Two lids side by side close the left of a patient capsule on a rescue vehicle. Design the skin of the front one. Datum: x rearward from the opening's front edge, y from the centreline, z from the deck.

- The opening is 803 mm long, from a sill at y = 255, z = 44 to the roof's middle.
- It must lie flush with its neighbours. Front section (y, z): (288, 79), (288, 214), (216, 350), (127, 400), (0, 400). Rear section: (320, 112), (320, 260), (248, 396), (111, 472), (0, 472).
- Hinges at the roof's middle, x = 68 and 698; it swings 100°.
- A 300 N gas spring pushes on a lug at x = 26.
- A toggle latch at the sill, x = 474, held by two 3 mm rivets 16 mm apart.
- The rear lid opens separately. A 4 mm sponge between them must be squeezed by a quarter.
- Opened by one hand, outdoors; 150 a year.

One person lifts this lid, so weight matters: 2 mm 5052 aluminium brings the skin to about 2.7 kg (620 × 800 × 2 mm). Laser-cut and folded, it has five flat facets and four bends of 5 mm inner radius, which follow the sections at both ends. The bends make it stiff along its length.

The edges settle the fit. Each end stops 1.5 mm short of its seam. With the same on the rear lid, the gap between them is 3 mm, which squeezes the 4 mm sponge by a quarter. The sill and roof edges stand back 1.5 mm too, so the lid can swing without scraping.

The lowest facet slopes inward under the widest part. The latch sits there, out of the way of branches, in two 3.1 mm rivet holes. Hinges and lug are welded on, so the skin needs no other holes.

CAD program (FreeCAD, mm):

```python
"""Front lid. In this program the opening's front edge lies at x = -708, the deck at z = 865, and the left side is -y."""

import math
import FreeCAD as App
import Part
from FreeCAD import Vector

SKIN = 2
SECTIONS = [(-1030, 275, 1061, 1197, 1236), (95, 320, 1125, 1261, 1337)]  # x, half width, heights of chine, shoulder and roof
CAP_NOSE_X, CAP_MID_X = (s[0] for s in SECTIONS)
BASE_Y, BASE_Z, SILL_W, CREASE_R = 235, 888, 20, 5
UNDERCUT = 1.05
SHOULDER = 0.53
CROWN = 1.8
SILL, BILGE, CHINE, NECK, EAVE, RIDGE = range(6)  # the long creases, from the sill up
FRONT_SEAM = -708  # x of a seam
MID_SEAM = CAP_MID_X
LID_GAP = 1.5
LATCH_X = -234
X = Vector(1, 0, 0)


def normal_of(corners):
    return (corners[1] - corners[0]).cross(corners[3] - corners[0]).normalize()


def folded(facets, t=SKIN, r=CREASE_R):
    """Sheet of thickness t behind a row of flat facets, each bent at inner radius r from the one before."""
    normals = [normal_of(f) for f in facets]
    turns = [n.getAngle(m) for n, m in zip(normals, normals[1:])]
    flats = list(facets)
    for i, turn in enumerate(turns):
        back = (r + t) * math.tan(turn / 2)
        flats[i] = trimmed(flats[i], 2, 3, back)
        flats[i + 1] = trimmed(flats[i + 1], 0, 1, back)

    solids = [Part.Face(Part.makePolygon([*f, f[0]])).extrude(n * -t) for f, n in zip(flats, normals)]
    for i, turn in enumerate(turns):
        n = normals[i]
        a, b = flats[i][2], flats[i][3]
        c, d = flats[i + 1][0], flats[i + 1][1]
        way = (b - a).normalize()
        # the bend spans only the length that both flats share
        a, b = a + way * max((d - a).dot(way), 0), b + way * min((c - b).dot(way), 0)
        edge = Part.Face(Part.makePolygon([a, b, b - n * t, a - n * t, a]))
        solids.append(edge.revolve(a - n * (r + t), way, math.degrees(turn)))
    return solids[0].multiFuse(solids[1:], 1e-4).removeSplitter()


def crease(k, x, side=1):
    """The point at x on one of the capsule's long creases."""
    a, b = SECTIONS
    w, chine, neck, roof = (u + (v - u) * (x - a[0]) / (b[0] - a[0]) for u, v in zip(a[1:], b[1:]))
    neck_y = w - SHOULDER * (neck - chine)
    y, z = [(BASE_Y + SILL_W, BASE_Z + UNDERCUT * SILL_W), (w, BASE_Z + UNDERCUT * (w - BASE_Y)), (w, chine),
            (neck_y, neck), (neck_y - CROWN * (roof - neck), roof), (0, roof)][k]
    return Vector(x, side * y, z)


def strakes(creases, start, end, side):
    """The long facets between neighbouring creases, from one seam to another."""
    return [[crease(a, start, side), crease(a, end, side), crease(b, end, side), crease(b, start, side)] for a, b in zip(creases, creases[1:])]


def trimmed(facet, a, b, by):
    """The facet with its side from corner a to corner b moved inward."""
    facet = list(facet)
    way = (facet[b] - facet[a]).normalize()
    for k in (a, b):
        end = (facet[3 - k] - facet[k]).normalize()
        facet[k] = facet[k] + end * (by / end.cross(way).Length)
    return facet


LID_CREASES = [SILL, BILGE, CHINE, NECK, EAVE, RIDGE]
LATCH_REACH = 19.5
RIVET_HOLE = 3.1
LATCH_HOLES = [-4, -20]  # from the latch's seat, down towards the sill


def latch_holes(out, spots, d):
    """Drills square to the lid's undercut, which faces out."""
    down = X.cross(out).normalize()
    seat = crease(SILL, LATCH_X, -1) - down * (LATCH_REACH - 2)
    return [Part.makeCylinder(d / 2, 10, seat + down * s - out * 5, out) for s in spots]


facets = strakes(LID_CREASES, FRONT_SEAM + LID_GAP, MID_SEAM - LID_GAP, -1)
facets[0], facets[-1] = trimmed(facets[0], 0, 1, LID_GAP), trimmed(facets[-1], 2, 3, LID_GAP)

result = folded(facets)
for hole in latch_holes(normal_of(facets[0]), LATCH_HOLES, RIVET_HOLE):
    result = result.cut(hole)

Part.show(result)
```
